- Port half of an uncrewed aircraft's body, 842 mm long; it encloses batteries and electronics.
- Datum: pitot axis at the nose tip; x to port, y aft, z up.
- Other half meets it at x = 0. Frames are bonded in at y = 214, 304, 433.5, 622 and 735.
- Wing root: x = 105, y = 330 to 616, z = 88, 0.3 gap.
- Batteries: 104 wide, y = 220 to 384, up to z = 99.
- Access through the back: y = 80 to 379 and 460 to 716.
- Belly: 96 mm camera ring at y = 156; 96 × 30 leg plates at y = 304 and 622.
- Aerials: 10 mm holes on top at y = 62 and 752; 6.5 on the flank at y = 640.
- Wing-lock screw: 12 mm hole at x = 64, y = 422.
- Screws: nose block at y = 14, shelf at y = 149, motor plate at y = 837.
- Pinholes: 1.5 mm, 8.5 fore and aft of the lower shelf screw; they straddle the shelf's 14 mm wide bracket.
- Pitot tube: 11 mm hole in the nose tip.
- Cooling air in and out, away from rain.
- Sun, 0 to 40 °C. 200 a year.

The shell is a large, thin, doubly curved skin, and 200 a year doesn't pay for a steel injection tool this size. I form it from polycarbonate sheet in a hollow mould, so the face in the airstream is the one that copies the mould. The wall is drawn as an even 1.2 mm; the frames hold its shape. In the mould the sheet stretches to about 1.9 times its area, so it must start at about 1.9 × 1.2 = 2.3 mm. It stays thickest at the seam and comes out under 1.2 mm at the wing stub, the deepest place, where the first shells must be measured. Bare polycarbonate yellows and turns brittle in the sun, so the outside is painted white.

Splitting the body down the middle lets each half leave its mould sideways. The wing root points the same way, so I form its flared stub in one with the shell and trim it at x = 104.7. The stub flares toward the body, and the back and belly have 1.5° of draft.

All openings are cut after forming. The two hatch openings remove much of the seam along the back. The belly openings are 0.15 mm larger all round than the ring and leg plates, for glue. Two 14 mm vents, at y = 232 and 775, lie under the belly, where rain doesn't fall in.

CAD program (CadQuery, mm):

```python
"""Port fuselage shell."""

import math
import cadquery as cq

SIDES = (1, -1)  # port, starboard
HULL_WALL = 1.2
SEAM = 0.08  # half the glue line between two shells
BOND = 0.15
HULL = [(0, 7, -6, 7, 0.5, 2, 2), (5, 17, -10, 19, 3, 2.1, 2.2), (15, 29, -14, 32, 5, 2.2, 2.4), (35, 44, -21, 49, 9, 2.3, 2.6),
        (65, 59, -29, 67, 14, 2.5, 2.9), (105, 72, -36, 84, 20, 2.7, 3.2), (155, 82, -42, 99, 26, 2.9, 3.4),
        (220, 89, -45, 112, 32, 3.2, 3.5), (300, 92, -46, 121, 38, 3.7, 3.5), (390, 92, -45, 125, 44, 4.2, 3.5),
        (470, 91, -43, 124, 48, 4.2, 3.4), (545, 88, -40, 119, 50, 3.9, 3.3), (620, 82, -35, 111, 50, 3.4, 3.1),
        (700, 69, -23, 100, 50, 2.8, 2.7), (770, 53, -4, 90, 51, 2.4, 2.3), (815, 38, 13, 83, 51, 2.1, 2.1),
        (835, 27.1, 23.9, 78.1, 51, 2, 2), (842, 27, 24, 78, 51, 2, 2)]
HULL_STATIONS = [0, 2, 5, 10, 17, 26, 38, 55, 78, 105, *range(140, 790, 40), 802, 816, 826, 833, 838, 842]
HULL_DRAFT = 1.5
ROOT_FLARE = (52, 66, 80, 94, 108)  # stations of the fairing between fuselage and wing
FRONT_HATCH = [(54, 80, 42), (78, 160, 200), (82, 305, 250), (70, 379, 20)]  # corners: x, y, radius
REAR_HATCH = [(54, 460, 22), (54, 650, 200), (48, 716, 22)]
FRAME_Y = dict(leg=304, rear=622)
SHELF_Y = 149
SIDE_SCREW_ANGLES = (5, 17)
NOSE_SCREW = (14, -38)
VENTS = [(232, -76), (775, -70)]  # cooling air in and out under the belly: y, angle
VENT_D, PINHOLE_D, PINHOLE_Y = 14, 1.5, 8.5
HATCH_SILL = 44
FIREWALL_SCREW_Y = 837
NOSE_AERIAL_Y, SATELLITE_Y, SIDE_AERIAL = 62, 752, (640, -8)
DOUBLER = (96, 30)
HALF_SPAN, ROOT_X, WING_Z, WING_TE = 1250, 105, 88, 616
WING = [(40, 324, WING_TE), (ROOT_X, 330, WING_TE), (420, 361, WING_TE), (720, 400, WING_TE), (950, 434, WING_TE), (1120, 468, WING_TE),
        (1180, 490, 611), (1220, 516, 603), (1242, 543, 593), (HALF_SPAN, 560, 586)]
WING_ABOVE = 0.082
WING_BELOW = 0.037
TE_TRIM = 4  # the aerofoil's feather edge is trimmed back so far
ROOT_GAP = 0.3
LOCK_Y = 422
LOCK_X = 64
BALL_Y = 156
COLLAR_D = 96


def along(table, u):
    """A table's row at u, on curves that pass through its rows and never overshoot them."""
    k = min(max(sum(row[0] <= u for row in table) - 1, 0), len(table) - 2)
    h = table[k + 1][0] - table[k][0]
    t = (u - table[k][0]) / h

    def slope(i, c):
        (p, a), (q, b) = [((table[j + 1][c] - table[j][c]) / (table[j + 1][0] - table[j][0]), table[j + 1][0] - table[j][0])
                          for j in (max(i - 1, 0), min(i, len(table) - 2))]
        return 3 * (a + b) / ((a + 2 * b) / p + (2 * a + b) / q) if p * q > 0 else 0

    return [(1 + 2 * t) * (1 - t) ** 2 * table[k][c] + t * (1 - t) ** 2 * h * slope(k, c) + t * t * (3 - 2 * t) * table[k + 1][c]
            + t * t * (t - 1) * h * slope(k + 1, c) for c in range(1, len(table[0]))]


def pod_surface(y, angle):
    """A point of the fuselage at y, by its angle from +x toward +z."""
    half, low, high, mid, above, below = along(HULL, y)
    c, s = math.cos(math.radians(angle)), math.sin(math.radians(angle))
    n = above if s > 0 else below
    r = (abs(c) ** n + abs(s) ** n) ** (-1 / n)
    lean = abs(half * r * c) * math.tan(math.radians(HULL_DRAFT))
    return cq.Vector(half * r * c, y, mid + r * s * ((high - mid if s > 0 else mid - low) - lean))


def pod_normal(y, angle):
    ahead, behind, before, after = (pod_surface(y + a, angle + b) for a, b in ((-0.2, 0), (0.2, 0), (0, -0.2), (0, 0.2)))
    return (behind - ahead).cross(after - before).normalized()


def pod_point(y, angle, inset=0.0):
    """The same point of the surface that lies inset under the skin."""
    point = pod_surface(y, angle)
    if not inset:
        return point
    normal = pod_normal(y, angle)
    return point - cq.Vector(normal.x, 0, normal.z) * (inset / (1 - normal.y ** 2))


def on_back(x, y):
    """A place on the fuselage's back."""
    low, high = 0, 180
    for _ in range(30):
        angle = (low + high) / 2
        low, high = (angle, high) if pod_surface(y, angle).x > x else (low, angle)
    return pod_surface(y, angle)


def foil(lead, trail, ratio, inset, end, least, count=16):
    """One side of a four-digit aerofoil as (y, height) from the nose aft; it stops at end, or where it is least high."""
    chord = trail + TE_TRIM - lead
    blunt = max(1, inset / (2 * ratio ** 2 * chord))
    rise = lambda u: ratio * chord * (2.969 * u - 1.26 * u ** 2 - 3.516 * u ** 4 + 2.843 * u ** 6 - 1.036 * u ** 8)

    def at(u):
        dy, dz = 2 * u * chord, blunt * (rise(u + 1e-5) - rise(u)) / 1e-5
        return lead + chord * u * u + inset * dz / math.hypot(dy, dz), rise(u) - inset * dy / math.hypot(dy, dz)

    a, b = 0.55, 1.0
    for _ in range(45):
        u = (a + b) / 2
        y, z = at(u)
        a, b = (u, b) if z > least and y < end else (a, u)
    return [at(a * (k / count) ** 1.25) for k in range(count + 1)]


def foil_ring(lead, trail, above, below, inset, end, least):
    """Both sides, from the trailing edge over the top, round the nose and back."""
    return foil(lead, trail, above, inset, end, least)[:0:-1] + [(y, -z) for y, z in foil(lead, trail, below, inset, end, least)]


def halved(stations):
    """The stations, with one more between each two."""
    return sorted([*stations, *((a + b) / 2 for a, b in zip(stations, stations[1:]))])


def faired(rows, tolerance=0.05):
    """A solid under a smooth surface through rows of points; each row is flat, and all rows start and end on one plane."""
    skin = cq.Face.makeSplineApprox(rows, tol=tolerance, minDeg=3, maxDeg=3)
    edges = skin.Edges()
    ends = []
    for row in (rows[0], rows[-1]):
        middle = cq.Vertex.makeVertex(*row[len(row) // 2].toTuple())
        ends.append(min(edges, key=lambda edge: edge.distance(middle)))
    chords = [cq.Edge.makeLine(end.startPoint(), end.endPoint()) for end in ends]
    rims = [edge for edge in edges if not any(edge.isSame(end) for end in ends)]
    outlines = [rims + chords, *([end, chord] for end, chord in zip(ends, chords))]
    flats = [cq.Face.makeFromWires(cq.Wire.assembleEdges(outline)) for outline in outlines]
    return cq.Solid.makeSolid(cq.Shell.makeShell([skin, *flats]))


def hull_half(inset=0.0, past=0.0):
    """The port half of the fuselage as a solid, reaching past the middle plane and the ends."""
    rows = [[pod_point(y, -90 + 4.5 * k, inset) for k in range(41)] for y in halved(HULL_STATIONS)]
    for row in rows:
        row[0].x = row[-1].x = SEAM - past
    for first, last in zip(rows[0], rows[-1]):
        first.y, last.y = first.y - past, last.y + past
    return faired(rows)


def root_stub(inset=0.0):
    """The wing root as it flares into the fuselage."""
    lead, trail = along(WING, ROOT_X)
    sections = []
    for x in ROOT_FLARE:
        flare, draft = ((ROOT_FLARE[-1] - x) / 30) ** 2, 0.04 * (ROOT_FLARE[-1] - x)
        thin = (trail - lead) / (trail - lead + 28 * flare)
        front, back, wall = lead - 13 * flare, trail + 15 * flare, inset - draft
        ring = foil_ring(front, back, (WING_ABOVE + 0.002 * flare) * thin, (WING_BELOW + 0.025 * flare) * thin, wall, back - wall * math.sqrt(1 + flare), -9)
        ring = [(y, z + ((y - front) / (back - front)) ** 5 * (1.4 if k < 16 else -1.9 - 8 * flare)) for k, (y, z) in enumerate(ring)]  # a blunt tail
        points = [cq.Vector(x, y, WING_Z + z) for y, z in ring]
        sections.append(cq.Wire.assembleEdges([cq.Edge.makeSpline(points, parameters=list(range(len(points)))),
                                               cq.Edge.makeLine(points[-1], points[0])]))
    return cq.Solid.makeLoft(sections)


def hatch_opening(half):
    """The opening of a hatch, from its sill up."""
    corners = [cq.Vector(side * x, y, HATCH_SILL) for side in SIDES for x, y, _ in half[::side]]
    plan = cq.Face.makeFromWires(cq.Wire.makePolygon(corners, close=True))
    for x, y, radius in half:
        plan = plan.fillet2D(radius, [v for v in plan.Vertices() if math.dist((abs(v.X), v.Y), (x, y)) < 0.01])
    return cq.Solid.extrudeLinear(plan, cq.Vector(0, 0, 100))


def skin_hole(y, angle, d):
    """A cylinder square through the skin."""
    normal = pod_normal(y, angle)
    return cq.Solid.makeCylinder(d / 2, 10, pod_surface(y, angle) - normal * 5, normal)


HULL_HOLES = [  # y, angle, diameter
    *((SHELF_Y, angle, 3.2) for angle in SIDE_SCREW_ANGLES),
    (*NOSE_SCREW, 2.5),
    (NOSE_AERIAL_Y, 90, 10),
    (SATELLITE_Y, 90, 10),
    *((*vent, VENT_D) for vent in VENTS),
    *((SHELF_Y + s * PINHOLE_Y, SIDE_SCREW_ANGLES[0], PINHOLE_D) for s in SIDES),
    *((FIREWALL_SCREW_Y, angle, 3.2) for angle in (45, -45)),
    (*SIDE_AERIAL, 6.5),  # SMA bulkhead hole
]

beyond_root = cq.Workplane("YZ", origin=(ROOT_X - ROOT_GAP, 0, 0)).rect(2000, 600).extrude(20)
collar_opening = cq.Workplane("XY").moveTo(0, BALL_Y).circle(COLLAR_D / 2 + BOND).extrude(-60)
leg_openings = (
    cq.Workplane("XY")
    .pushPoints([(0, FRAME_Y["leg"]), (0, FRAME_Y["rear"])])
    .rect(DOUBLER[0] + 2 * BOND, DOUBLER[1] + 2 * BOND)
    .extrude(-60)
    .edges("|Z")
    .fillet(6 + BOND)
)
lock_hole = cq.Solid.makeCylinder(6, 10, on_back(LOCK_X, LOCK_Y) - cq.Vector(0, 0, 5), cq.Vector(0, 0, 1))
nose_hole = cq.Solid.makeCylinder(11 / 2, 6, cq.Vector(0, -1, HULL[0][4]), cq.Vector(0, 1, 0))

shell = (
    cq.Workplane(obj=hull_half())
    .union(root_stub())
    .cut(beyond_root)
    .cut(hull_half(HULL_WALL, 0.3))
    .cut(root_stub(HULL_WALL))
    .cut(hatch_opening(FRONT_HATCH))
    .cut(hatch_opening(REAR_HATCH))
    .cut(collar_opening)
    .cut(leg_openings)
    .cut(cq.Compound.makeCompound([skin_hole(*hole) for hole in HULL_HOLES]))
    .cut(lock_hole)
    .cut(nose_hole)
)

result = shell
```
